On a welding robot, the torch holder and the wire feeder can be at electrode voltage, and the arm must not be. Both already sit on insulating plates, but M5 screws pass through into the arm's side. We need a piece that keeps each screw off the live metal.

Take the surface under the screw head as datum. At the torch holder this is the floor of a 15 mm pocket, 7 mm deep; an 8.5 mm hole goes on through 7 mm of metal and a 10 mm insulating plate. At the feeder it is an open face, with an 8.5 mm hole through 4 mm of metal and a 6 mm insulating plate.

The screw head is 8.5 mm across and 5 mm high, on a 10 mm washer 1 mm thick. One piece should serve both places. Warm, with spatter and metal dust. Eight per robot, 960 a year.

Both head and shank of the screw have to be covered, so the piece is a cup with a hollow stem. Phenolic laminate insulates, stands the warmth and doesn't creep away under the screw as a soft plastic would. It is turned from rod in one go.

The stem is 8 mm outside with a 5.5 mm bore. It reaches down 8.5 mm, past the live metal at both places and into the insulating plate, so there is no bare gap at the joint. The shallower feeder hole is 10 mm deep, so it doesn't bottom there.

The cup is 14.8 mm across and drops into the holder's pocket. Its floor is 2 mm thick, and its 11 mm recess takes the washer. The rim rises to 9 mm, 1 mm above the screw head, and so lengthens the path that metal dust would have to bridge.

The floor doesn't stand an M5 screw's usual torque. The washer overlaps the metal round the 8.5 mm hole by only 0.75 mm, which is 22 mm² in all. At 6 N m the screw pulls about 6 kN, or 275 MPa there, and the laminate crushes at 100 to 250 MPa. So these eight screws are tightened to only 1 N m, with thread locker, and the assembly drawing must give that torque, which it doesn't yet. That makes 1 kN each and 46 MPa. The four at the feeder still clamp with 4 kN, which at a friction of 0.15 holds 600 N, and the feeder weighs 45 N.

CAD program (build123d, mm):

```python
"""Insulating cup."""

from build123d import *

CLEAR = {3: 3.4, 4: 4.5, 5: 5.5, 6: 6.6, 8: 9, 10: 11, 12: 13.5, 16: 17.5}
SINK = {3: 6.5, 4: 8, 5: 10, 6: 11, 8: 15, 10: 18, 12: 20, 16: 26}
LEAD_IN = 0.5  # chamfer on turned edges and seats


def broken(profile, edge=LEAD_IN):
    """A turned profile of (diameter, z), anticlockwise, with its square outside corners chamfered."""
    out = []
    for a, b, c in zip(profile[-1:] + profile, profile, profile[1:] + profile[:1]):
        u, v = Vector((b[0] - a[0]) / 2, b[1] - a[1]), Vector((c[0] - b[0]) / 2, c[1] - b[1])
        if b[0] and min(u.length, v.length) > 2.5 * edge and u.normalized().cross(v.normalized()).Z > 0.999:
            out += [(b[0] + 2 * edge * w.X, b[1] + edge * w.Y) for w in (-u.normalized(), v.normalized())]
        else:
            out.append(b)
    return out


def half_section(profile, edge=LEAD_IN):
    """The sketch that a turned piece is revolved from."""
    with BuildSketch(Plane.XZ) as sketch:
        Polygon(*[(d / 2, z) for d, z in (broken(profile, edge) if edge else profile)], align=None)
    return sketch.sketch


CUP_D = 14.8
CUP_SHANK = 8
CUP_FLOOR = 2  # stands an M5 screw at 1 N m, not at the usual 6
INSULATING_CUP = [(CLEAR[5], -8.5), (CUP_SHANK, -8.5), (CUP_SHANK, 0), (CUP_D, 0), (CUP_D, 9), (SINK[6], 9), (SINK[6], CUP_FLOOR), (CLEAR[5], CUP_FLOOR)]
profile = INSULATING_CUP
edge = 0

with BuildPart() as part:
    revolve(half_section(profile, edge), Axis.Z)

result = part.part
```
